A cylinder's rod end and a forked aluminium crank are hinged together by this part, which a fitter must be able to put in from one side and take out again in service. The fork measures 45 over its two cheeks, with an 18 mm bore in each and a 23.2 slot between them; the rod end's ball fills the slot with a width of 23 and an 18 mm bore. It works at up to 1,870 N and 600 double strokes an hour in dust, and 80 are needed a year.

The bores fix the diameter; I take off 0.04 so the pin slides in by hand. Strength is no issue. Treated as a beam over ball and cheeks, it sees 1,870 × 44.8 / 8 = 10.5 N m, or 18 MPa. Wear is the reason for 42CrMo4, bought quenched and tempered: a soft pin would score under the hard ball.

A head at one end, 24 across and 2.5 thick, means that only one ring has to be fitted. The other end has a 17 mm groove, 1.3 wide, for a standard 18 × 1.2 circlip, with 3 mm of pin left behind it to back the groove. Head and groove are 45.1 apart, so the fork is never pinched. A 0.5 chamfer leads the pin through the ball. It is turned and grooved from bar, and the head is faced in a second chucking.

The part in CadQuery (millimetres):

```python
"""Crank pin."""

import cadquery as cq

LEAD_IN = 0.5  # chamfer on the pin's end and the head's rim
FORK_T = 45
PIN_D, PIN_PLAY, PIN_HEAD, PIN_HEAD_T, PIN_END = 18, 0.04, 24, 2.5, 3
CLIP_GROOVE = 17
CLIP_SLOT = 1.3


def turned(points):
    """A solid of revolution about z, from (radius, z) points."""
    return cq.Workplane("XZ").polyline(points).close().revolve(360, (0, 0), (0, 1))


PIN_GRIP = FORK_T + 0.1  # from the head to the groove, in which the ring floats as much again

r, c, end = (PIN_D - PIN_PLAY) / 2, LEAD_IN, -PIN_GRIP - CLIP_SLOT - PIN_END

result = turned([
    (0, end), (r - c, end), (r, end + c), (r, -PIN_GRIP - CLIP_SLOT),
    (CLIP_GROOVE / 2, -PIN_GRIP - CLIP_SLOT), (CLIP_GROOVE / 2, -PIN_GRIP), (r, -PIN_GRIP),
    (r, 0), (PIN_HEAD / 2, 0), (PIN_HEAD / 2, PIN_HEAD_T - c), (PIN_HEAD / 2 - c, PIN_HEAD_T), (0, PIN_HEAD_T),
])
```
